On a crop-spraying drone, a spray hose runs along the underside of each folding arm. This part holds the hose to the arm.

- The arm is a round tube, 40 mm outside. The hose is 8 mm outside and runs parallel to it, directly below.
- Nearer the body, the hose passes under a locking sleeve 58 mm in diameter, on the same axis as the tube. It must run clear of the sleeve without a kink.
- The hose must not creep lengthwise when the arm is folded, but must not be pinched shut.
- At assembly the tube's outer end and the hose's end are both free.
- The only load is the filled hose and an occasional tug by hand.
- It is wetted with crop chemicals and hosed down daily.
- 3,000 a year.

Since both ends are free at assembly, the clip can be two closed rings, with no latch to break or spring open. One ring has a 40.2 mm bore, slides along the tube and is bonded in place. The other has a 7.8 mm bore, so it grips the 8 mm hose by 0.2 mm without closing it.

The sleeve sets the distance between them. Its radius is 29 mm and the hose's is 4, so anything under 33 mm between centres would rub. I use 35, which leaves 2 mm.

At 3,000 a year, injection moulding in PA6 suits a piece this small. Both rings have 2.5 mm walls and a 4 mm web joins them. The whole clip is a flat shape 6 mm thick, so a plain two-part tool makes it, with no slides.

CAD program (CadQuery, mm):

```python
"""Hose clip, drawn flat: the tube's axis is Z, and +X points down to the hose."""

import cadquery as cq

TUBE_D = 40
CLIP_W = 6
CLIP_WALL = 2.5
HOSE_D = 8
HOSE_DROP = 35
big = TUBE_D + 0.2
small = HOSE_D - 0.2
apart = HOSE_DROP
slit = 0

clip = cq.Workplane("XY").box(apart, 4, CLIP_W, centered=(False, True, True))
for x, d in ((0, big), (apart, small)):
    clip = (
        clip.moveTo(x, 0)
        .circle(d / 2 + CLIP_WALL)
        .extrude(CLIP_W / 2, both=True)
        .moveTo(x, 0)
        .circle(d / 2)
        .cutThruAll()
    )
if slit:
    clip = clip.moveTo(apart + small / 2, 0).rect(small, slit).cutThruAll()

result = clip
```
